The robot's base axis turns a little more than a full circle, and this lever ends the travel. It swings loose on a fixed pivot. A lug on the turning ring drags it about 30° to either side until it lies on a pin.

From the pivot's centre: the ring's axis is 410 mm away. The pivot is a 16 mm shoulder with 22 mm between its lower washer and its head; a shim may fill what is left. Two 25 mm hardened pins stand 77.3 mm to either side and 70.9 mm toward the ring. The lug reaches out to 285 mm from the ring's axis; a raised step beside it, at 254 mm, must pass freely in front of the resting lever's tip.

At the stop the lug pushes with 116 kN, 140 mm from the pivot. Dusty hall, water jets. We need 400 a year.

The lever is a beam between pivot and pin, with the lug on its free end. The pin bears 100 mm along it, so it takes about 1.4 times the push, 163 kN, and leaves 47 kN for the pivot.

The worst section is at the pin, 40 mm from the lug's push: 4.64 kNm. A bar 20 mm thick and 38 mm wide has 4,810 mm³ there, so it sees 964 MPa. Mild steel would fold. Wear plate of 450 HB yields at roughly 1,200 MPa and can be laser-cut to shape with nothing more than a drilled pivot hole and one M6 thread, cut with a cobalt tap.

A width of 38 mm also brings the flank onto the pins at 30°. The length of 153 mm leaves 3 mm to the raised step when the lever points straight at the ring's axis, and 2 mm when a corner of its tip swings past. The pivot end widens to 44 mm round a 16.25 mm hole, loose enough to swing freely. At 20 mm thick, it leaves 2 mm for shim and play. It is painted.

Left loose, the lever fails when the lug comes round from the other side. Nothing moves it off its pin, and at 30° the corners of its tip lie 275 mm and 302 mm from the ring's axis: the lug, at 285 mm, passes under the outer corner, butts against the lever's end and jams about 20° short of the middle. So two light tension springs, one anchored to each side, bring it back. They hook onto a screw in a tapped M6 hole on its centreline, 45 mm from the pivot. There they pass 9 mm behind the pins, and the bending is 2.1 kNm, less than half of that at the pin.

The springs are of stainless steel, 9 mm across and 65 mm long, with 0.5 N/mm. With the lever 15° off the middle, one is stretched 23 mm more than the other, and they turn it back with 0.5 Nm. Its 1 kg, 67 mm out from the pivot, resists with 0.2 Nm at a friction of 0.3, so it comes to rest within 15°. The outer corner then lies at most 273 mm from the ring's axis, 12 mm inside the lug's reach, and the lug meets the lever's flank.

The base's designer is asked for two M6 screws as anchors, 90 mm to either side of the pivot and 45 mm toward the ring. All the hooks sit 6 mm above the lever's top, so that the springs don't rub on it.

The model, in CadQuery:

```python
"""Stop lever."""

import cadquery as cq

STOP_LEVER = dict(long=153, wide=38, tip=2, t=20, pivot=16)


def lever_blank():
    s, w = STOP_LEVER, STOP_LEVER["wide"] / 2
    return (
        cq.Workplane("XY")
        .moveTo(22, 0)
        .threePointArc((0, 22), (-22, 0))
        .lineTo(-22, -14)
        .lineTo(-w, -40)
        .lineTo(-w, -s["long"])
        .lineTo(w, -s["long"])
        .lineTo(w, -40)
        .lineTo(22, -14)
        .close()
        .extrude(s["t"])
        .edges("|Z and <Y")
        .fillet(s["tip"])
        .edges("|Z")
        .filter(lambda e: abs(e.Center().y + 40) < 0.1)
        .fillet(40)
        .edges("|Z")
        .filter(lambda e: abs(e.Center().y + 14) < 0.1)
        .fillet(20)
    )


lever = (
    lever_blank()
    .faces(">Z")
    .workplane(origin=(0, 0, STOP_LEVER["t"]))
    .hole(STOP_LEVER["pivot"] + 0.25)
    .pushPoints([(0, -45)])
    .cboreHole(5, 6, 12)  # M6, for the screw that holds the return springs
)

result = lever
```
